We need one seal that keeps 3 bar of seawater out of a camera case at its front window and at the eight screws round it. Datum: the case's front face, on the lens axis.

The case has a groove 1.3 mm deep, from 25.6 to 30.6 mm in diameter. Its inner wall stands 0.4 above the face. Eight 6 mm pockets of the same depth join it, at ±14.5/±8.5 and ±8.5/±14.5 mm.

The glass, 29 mm across, is held 0.5 above the face. A 5.7 mm boss, cut back to clear a 29.4 mm circle round the lens axis, enters each pocket by 0.4 mm, and a 1.7 mm screw passes up through the pocket's floor into the boss. Water can reach the pockets from outside. The seal should stay put while the case is assembled, and come out whole when a scratched glass is changed. 100,000 a year.

The two sealing heights differ: 1.8 mm under the glass and 0.9 under each boss. I join them with a thin 0.5 mm flange and give each its own raised part. The ring under the glass is 2.3 high, squeezed 0.5 / 2.3 = 22%. The bead round each screw is 1.2 high, squeezed 0.3 / 1.2 = 25%.

Rubber needs somewhere to go. The ring is 1.4 mm wide and hugs the groove's inner wall, which backs it against the water; 1.1 mm stays free outside it, and 0.5 mm beside the bosses, enough for the 0.4 mm or so by which the squeeze widens it. The beads are 4 mm across on 5.4 mm ears, which also locate the seal in the pockets.

Soft silicone, 40 Shore A, keeps the load on the screws low. It is compression moulded and parted half way up the flange, so that no flash crosses a sealing face.

The part in CadQuery (millimetres):

```python
"""Window seal. A raised ring under the glass and a bead round each screw, on thin ears that locate it and leave room to spread; drawn unsqueezed.
The origin is on the lens axis at the groove's floor, 1.3 below the case's front face; +Z points out to the glass."""

from math import atan2, cos, hypot, pi, sin, sqrt
import cadquery as cq

SIDES = (-1, 1)
seat_d, seal_d, seal_ear_d, seal_t, seal_ring_t = 25.6, 28.4, 5.4, 0.5, 2.3
seal_bead_d, seal_bead_t = 4, 1.2
screw_d = 1.7
screw_out, screw_aside = 14.5, 8.5
screw_places = [(a * screw_out, b * screw_aside)[::way] for way in SIDES for a in SIDES for b in SIDES]
ear_fillet = 0.8


def turned(point, angle):
    x, y = point
    return (x * cos(angle) - y * sin(angle), x * sin(angle) + y * cos(angle))


def eared(d, ear_d, bore, high):
    """A ring round the lens with an ear at each screw."""
    disc_r, ear_r, f = d / 2, ear_d / 2, ear_fillet
    reach = hypot(screw_out, screw_aside)

    # One ear on the x axis: the centre of its fillet, then the points along the fillet
    x = (reach**2 + (disc_r + f) ** 2 - (ear_r + f) ** 2) / (2 * reach)
    y = sqrt((disc_r + f) ** 2 - x**2)
    on_disc = (x * disc_r / (disc_r + f), y * disc_r / (disc_r + f))
    on_ear = (reach + (x - reach) * ear_r / (ear_r + f), y * ear_r / (ear_r + f))
    dx = (on_disc[0] + on_ear[0]) / 2 - x
    dy = (on_disc[1] + on_ear[1]) / 2 - y
    middle = (x + dx * f / hypot(dx, dy), y + dy * f / hypot(dx, dy))
    tip = (reach + ear_r, 0)

    def below(point):
        return (point[0], -point[1])

    # The outline runs anticlockwise from ear to ear
    angles = sorted(atan2(py, px) for px, py in screw_places)
    flat = cq.Workplane("XY").moveTo(*turned(below(on_disc), angles[0]))
    for angle, following in zip(angles, angles[1:] + [angles[0] + 2 * pi]):
        flat = (
            flat.threePointArc(turned(below(middle), angle), turned(below(on_ear), angle))
            .threePointArc(turned(tip, angle), turned(on_ear, angle))
            .threePointArc(turned(middle, angle), turned(on_disc, angle))
            .threePointArc(
                turned((disc_r, 0), (angle + following) / 2),
                turned(below(on_disc), following),
            )
        )
    return flat.close().moveTo(0, 0).circle(bore / 2).extrude(high)


def ring(d, high, bore):
    return cq.Workplane("XY").circle(d / 2).circle(bore / 2).extrude(high)


beads = cq.Workplane("XY").pushPoints(screw_places).circle(seal_bead_d / 2).extrude(seal_bead_t)
holes = cq.Workplane("XY").pushPoints(screw_places).circle(screw_d / 2).extrude(seal_ring_t)

seal = (
    eared(seal_d, seal_ear_d, seat_d, seal_t)
    .union(ring(seal_d, seal_ring_t, seat_d), clean=False)
    .union(beads, clean=False)
    .cut(holes, clean=False)
)

result = seal
```
